Firefighters must see from across a yard whether a valve is open. A marker on top of its gearbox shows this: in line with the pipe for open, across it for shut, always parallel to the valve's disc. It sits on a spindle of 19.94 mm diameter that turns 90 degrees with the disc and stands 12 mm above the gearbox's flat top. Over its upper 11.5 mm the spindle has one flat, 8.5 mm from the axis and parallel to the disc. The marker must not rub on the gearbox, go on the wrong way round or work loose, and it has to come off with a hand tool when the cover is lifted. It stands in sun and rain. There is 81 mm of height above the gearbox. The run is 4,000 a year.

A thick upright blade shows its direction from any side. This one is 52 mm long at the foot, 45 mm at the top and 52 mm high, tapering from 12.5 to 10 mm in thickness so that it draws from the sand. Cast iron with yellow powder coat is cheap and stands the weather.

A round boss, 36 mm across and 17 mm high, surrounds the spindle. Its bore is a D, 11 mm deep, and its end rests on the spindle's top, which holds the foot 1 mm clear of the gearbox.

The D's flat lies 8.9 mm from the axis. The spindle's round side stands 9.97 mm out, so the flag cannot go on backwards. An M6 set screw, 6 mm above the foot, presses on the spindle's flat, takes up the 0.4 mm of play there and comes out with a key. Thread-locking compound, of a grade that a hand tool undoes, keeps the screw from working loose.

The part in FreeCAD (millimetres):

```python
"""Flag.

The origin is on the spindle's axis at the flag's foot, 1 mm above the gearbox's top; z points up.
SPINDLE_TOP and FLAG_Z are heights above a level inside the gearbox, 34 mm below its top.
"""

import FreeCAD as App
import Part
from FreeCAD import Vector

SPINDLE_D = 20
SPINDLE_TOP = 46
SPINDLE_FLAT = 8.5
FLAG_Z, FLAG_H, FLAG_FOOT, FLAG_TOP = 35, 52, (52, 12.5), (45, 10)
FLAG_BOSS_D, FLAG_BOSS_H, FLAG_SCREW_Z = 36, 17, 6
FLAG_FLAT, FLAG_CORNER = SPINDLE_FLAT + 0.4, 3.5  # its bore is a D, so that it goes on one way only


def rounded_rect(length, width, radius, z):
    x, y = length / 2 - radius, width / 2 - radius
    arcs = [
        Part.makeCircle(radius, Vector(cx, cy, z), Vector(0, 0, 1), angle, angle + 90)
        for cx, cy, angle in [(x, y, 0), (-x, y, 90), (-x, -y, 180), (x, -y, 270)]
    ]
    edges = []
    for arc, following in zip(arcs, arcs[1:] + arcs[:1]):
        edges += [arc, Part.makeLine(arc.valueAt(arc.LastParameter), following.valueAt(following.FirstParameter))]
    return Part.Wire(edges)


def top_edges(shape):
    return max(shape.Faces, key=lambda f: f.CenterOfMass.z).Edges


def flag_casting():
    foot = rounded_rect(*FLAG_FOOT, 2, 0)
    top = rounded_rect(*FLAG_TOP, 2, FLAG_H)
    blade = Part.makeLoft([foot, top], True)
    blade = blade.makeFillet(1.5, top_edges(blade))
    boss = Part.makeCone(FLAG_BOSS_D / 2, FLAG_BOSS_D / 2 - 0.6, FLAG_BOSS_H)
    boss = boss.makeFillet(3, top_edges(boss))
    casting = blade.fuse(boss).removeSplitter()
    # the seam between blade and boss, on both sides of the blade
    seam = App.BoundBox(
        -FLAG_BOSS_D / 2, -FLAG_FOOT[1] / 2, 1,
        FLAG_BOSS_D / 2, FLAG_FOOT[1] / 2, FLAG_BOSS_H + 1,
    )
    return casting.makeFillet(2, [e for e in casting.Edges if seam.isInside(e.CenterOfMass)])


def flag_socket():
    depth = SPINDLE_TOP - FLAG_Z
    flat = Part.makeBox(SPINDLE_D, SPINDLE_D, depth, Vector(-SPINDLE_D / 2, FLAG_FLAT, 0))
    socket = Part.makeCylinder(SPINDLE_D / 2, depth).cut(flat)
    corners = [e for e in socket.Edges if e.BoundBox.ZLength > depth / 2 and e.CenterOfMass.y > FLAG_FLAT / 2]
    return socket.makeFillet(FLAG_CORNER, corners)


screw_hole = Part.makeCylinder(3, FLAG_BOSS_D, Vector(0, 0, FLAG_SCREW_Z), Vector(0, 1, 0))

flag = flag_casting().cut(flag_socket()).cut(screw_hole)

result = flag
Part.show(result)
```
